Each pole of a 12 kV vacuum breaker has an upper and a lower terminal bracket with the interrupter between them. Two insulating rods a pole tie the brackets together at the front. Heights count from the rod's middle.

- Bracket faces at ±125. An M10 screw comes through each and reaches 17 into the rod.
- With the contacts closed, 2,750 N drives the brackets apart. Let the two rods be able to take all of it.
- Open, the brackets are at different potentials: 42 kV for a minute, 75 kV impulse.
- Flat land on the brackets: at least 22 all round the rod's axis.
- The interrupter's glass is 28.6 from that axis, and the second rod's axis 54.
- The joint must stay tight for 10,000 operations.
- Indoors, -5 °C and up. Yearly need: 6,000.

It has to insulate and pull at once, so I cast epoxy round a threaded steel insert at each end, by pressure gelation. The mould parts along the rod.

The inserts are 50 long, which leaves 150 of solid resin between them. The rod is 31 across over them, so 6.5 of resin surrounds the steel. Twelve low ribs, 32 across, lengthen the surface path between the brackets. They lie between the inserts, six on each side of a plain waist of 28.

If the two rods take all the force, each carries 2,750/2 = 1,375 N. The resin is weakest round the inner end of an insert, at about 475 mm², so it sees 3 MPa.

The inserts stand 0.5 proud of the resin. The screws therefore clamp metal on metal, and the joint can't slacken as resin creeps. The ribs clear the interrupter's glass by 12.6.

The part in OpenSCAD (millimetres):

```openscad
// Brace rod.

$fn = 96;
eps = 0.01;

INSERT_GROOVE = [6, 1.5];  // wide, deep; it lies its own width from the blind end
INSERT_PROUD = 0.5;  // beyond the resin, so that the screw clamps metal only
BRACE_L = 250;
BRACE_D = 31;
BRACE_WAIST = 28;
BRACE_RIBS = 6;
BRACE_RIB_PITCH = 8;
BRACE_RIB_FROM = 26;
BRACE_RIB_D = 32;
BRACE_INSERT = [18, 50];  // diameter, length

function unit(v) = v / norm(v);

// The arc that rounds corner p between its neighbours a and b.
function corner(a, p, b, radius) =
    let (
        u = unit(a - p),
        v = unit(b - p),
        half = acos(u * v) / 2,
        centre = p + unit(u + v) * radius / sin(half),
        from = p + u * radius / tan(half) - centre,
        start = atan2(from.y, from.x),
        sweep = -sign(cross(u, v)) * (180 - 2 * half),
        n = ceil($fn * abs(sweep) / 360)
    )
    [for (i = [0 : n]) centre + radius * [cos(start + sweep * i / n), sin(start + sweep * i / n)]];

// A closed outline; a third number rounds that corner.
module outline(points) {
    n = len(points);
    xy = [for (p = points) [p.x, p.y]];
    polygon([
        for (i = [0 : n - 1])
            each len(points[i]) == 3
                ? corner(xy[(i + n - 1) % n], xy[i], xy[(i + 1) % n], points[i][2])
                : [xy[i]]
    ]);
}

// Grooved and knurled, so that the resin keys into it; the knurl isn't drawn. The mouth lies on z = 0.
module insert_blank(sizes) {
    d = sizes[0];
    length = sizes[1];
    wide = INSERT_GROOVE[0];
    deep = INSERT_GROOVE[1];
    rotate_extrude()
        polygon([
            [0, 0],
            [d / 2, 0],
            [d / 2, length - 2 * wide],
            [d / 2 - deep, length - 2 * wide],
            [d / 2 - deep, length - wide],
            [d / 2, length - wide],
            [d / 2, length - deep],
            [d / 2 - deep, length],
            [0, length]
        ]);
}

end = BRACE_L / 2;
r = BRACE_WAIST / 2;
crest = BRACE_RIB_D / 2 + 0.5;
ribs = [
    for (k = [0 : 2 * BRACE_RIBS])
        let (z = BRACE_RIB_FROM + k * BRACE_RIB_PITCH / 2)
        k % 2 == 1 ? [crest, z, 3] : [r, z, 1.5]
];

module half_rod() {
    difference() {
        rotate_extrude()
            outline([
                [0, -eps],
                [r, -eps],
                each ribs,
                [BRACE_D / 2, ribs[2 * BRACE_RIBS].y + 3, 2],
                [BRACE_D / 2, end - INSERT_PROUD],
                [0, end - INSERT_PROUD]
            ]);
        translate([0, 0, end])
            rotate([180, 0, 0])
                insert_blank(BRACE_INSERT);
    }
}

union() {
    half_rod();
    mirror([0, 0, 1]) half_rod();
}
```
